Where two modules of a robot arm are joined, twelve countersunk M6 screws sit in a ring round an aluminium socket 172 mm in diameter, 10 mm from its end face, with their heads 0.3 mm below the surface. A cover must hide them, keep cardboard dust out of the sockets' holes and stay put while the arm swings, yet come off the screws by hand for service. The screws' countersinks are 14 mm wide. At two of the three places on an arm, a shoulder 1.5 mm high borders the socket's end; at the third the surface runs on flush. The joint barrels nearby are 190 mm in diameter, and the cover shouldn't stand out beyond them. It carries no load. 450 are needed a year.

A plain elastic ring needs no fastener and can be rolled aside. I cut it from extruded NBR sleeve, so 450 a year need only a saw and no mould.

It is 20 mm wide. With one edge at the socket's end face, the screws lie under its middle, and 3 mm of rubber seals on either side of the 14 mm countersinks.

As cut, the ring measures 178.6 mm outside with a 5 mm wall, so its bore is 168.6 mm. On the 172 mm socket it is stretched by 2 %. That grip is what holds it where the surface runs on flush; elsewhere the 1.5 mm shoulder also stops it on one side. The stretch is small enough to roll the ring back by hand.

Fitted, it is about 182 mm across, 4 mm inside the line of the 190 mm barrels.

The model, in FreeCAD:

```python
"""Large band."""

import FreeCAD as App
import Part
from FreeCAD import Vector

BAND_STRETCH = 0.02


class Joint:
    """One size of joint. z runs from the shell's mouth to its cap, x toward its branch."""

    def __init__(self, band, socket, spigot_len):
        self.band = band
        self.socket = socket
        self.spigot_len = spigot_len


LARGE = Joint(band=5, socket=172, spigot_len=20)


def make_tube(d, wall, length):
    tube = Part.makeCylinder(d / 2, length)
    return tube.cut(Part.makeCylinder(d / 2 - wall, length + 2, Vector(0, 0, -1)))


def band_size(j):
    """As made, before it is stretched over its socket."""
    return round((1 - BAND_STRETCH) * j.socket + 2 * j.band, 1), j.band, j.spigot_len


result = make_tube(*band_size(LARGE))
Part.show(result)
```
